At the rear of each rubber-treaded track, a plain wheel returns the toothed belt. Design that wheel.

Take the belt's centre plane and the axle as datum. The belt is 100 mm wide. Its tooth tips must run at a radius of 68.2 mm to keep both runs parallel. A guide rib in the middle of the belt, 20 mm wide, stands 4.5 mm inward of the tooth tips and has to keep the belt on, since there is no room for flanges.

The wheel sits on an aluminium hub, 43.95 mm in diameter. The hub's 68 mm flange meets the wheel 6 mm inboard of the centre plane, and has four M5 threads on a 27 mm radius. Belt load on the wheel is 580 N at up to 120 rpm. It works wet, with grit, from -5 to 45 °C. Keep it light. We need 400 a year.

The belt's teeth slide a little on a plain wheel, wet and gritty, so I choose acetal. It takes up hardly any water and needs no coating. At 400 a year it is turned from rod, since a mould would not pay.

The rim is 136.4 mm across and the full 100 mm wide. A groove 20.6 mm wide and 5 mm deep guides the rib, with 0.3 mm of play a side and 0.5 mm under it. Its edges have 1 mm chamfers, which lead the rib back in if the belt wanders.

Most of the rod's inside is not needed. Both sides are dished down to a 12 mm web, and the rim thickens from 7 mm at its edges toward the web, where the load goes in. A 10 mm fillet joins them. The dishes are alike, so the two chuckings can meet in the groove, where a small step does no harm.

The 44 mm bore centres the wheel on its hub, and four 5.5 mm holes take the screws.

The model, in OpenSCAD:

```openscad
// Idler.

$fn = 192;
eps = 0.01;

EDGE = 0.5;  // lead-in on turned ends and seats
CLEAR_5 = 5.5;
PULLEY_R = 70.7;
TOOTH_H = 2.5;
RIB_W = 20;
RIB_H = 7;
TRACK_W = 100;
IDLER_R = PULLEY_R - TOOTH_H;
IDLER_WEB = 12;
IDLER_HUB_D = 44;
IDLER_BOLT_R = 27;

IDLER_FACE = -IDLER_WEB / 2;
GUIDE_GROOVE = [PULLEY_R - RIB_H - 0.5, RIB_W / 2 + 0.3];  // radius and half width
GROOVE_LEAD = 1;  // the chamfer that leads the rib in
DISH = [61, 50, 10];  // radius at the rim and at the web, and the fillet between

// The fillet runs from the leaning wall of the dish down to the web.
DISH_LEAN = atan((DISH[0] - DISH[1]) / (TRACK_W / 2 - IDLER_WEB / 2));
FILLET_CENTRE = [DISH[1] - DISH[2] * tan((90 - DISH_LEAN) / 2), IDLER_WEB / 2 + DISH[2]];
FILLET_STEPS = 24;

// Upper half of the section as [radius, z], from the groove floor over the rim to the bore.
IDLER_HALF = concat(
    [
        GUIDE_GROOVE,
        [IDLER_R - GROOVE_LEAD, GUIDE_GROOVE[1]],
        [IDLER_R, GUIDE_GROOVE[1] + GROOVE_LEAD],
        [IDLER_R, TRACK_W / 2 - EDGE],
        [IDLER_R - EDGE, TRACK_W / 2],
        [DISH[0], TRACK_W / 2]
    ],
    [
        for (k = [0 : FILLET_STEPS])
            let (a = -DISH_LEAN - (90 - DISH_LEAN) * k / FILLET_STEPS)
            FILLET_CENTRE + DISH[2] * [cos(a), sin(a)]
    ],
    [
        [IDLER_HUB_D / 2 + EDGE, IDLER_WEB / 2],
        [IDLER_HUB_D / 2, IDLER_WEB / 2 - EDGE]
    ]
);

IDLER = concat(
    IDLER_HALF,
    [for (k = [len(IDLER_HALF) - 1 : -1 : 0]) [IDLER_HALF[k][0], -IDLER_HALF[k][1]]]
);

module circle_of(radius, count = 4, start = 45) {
    for (k = [0 : count - 1])
        rotate([0, 0, start + 360 * k / count])
            translate([radius, 0, 0])
                children();
}

module idler() {
    difference() {
        rotate_extrude()
            polygon(IDLER);

        circle_of(IDLER_BOLT_R)
            translate([0, 0, IDLER_FACE - eps])
                cylinder(d = CLEAR_5, h = IDLER_WEB + 2 * eps);
    }
}

idler();
```
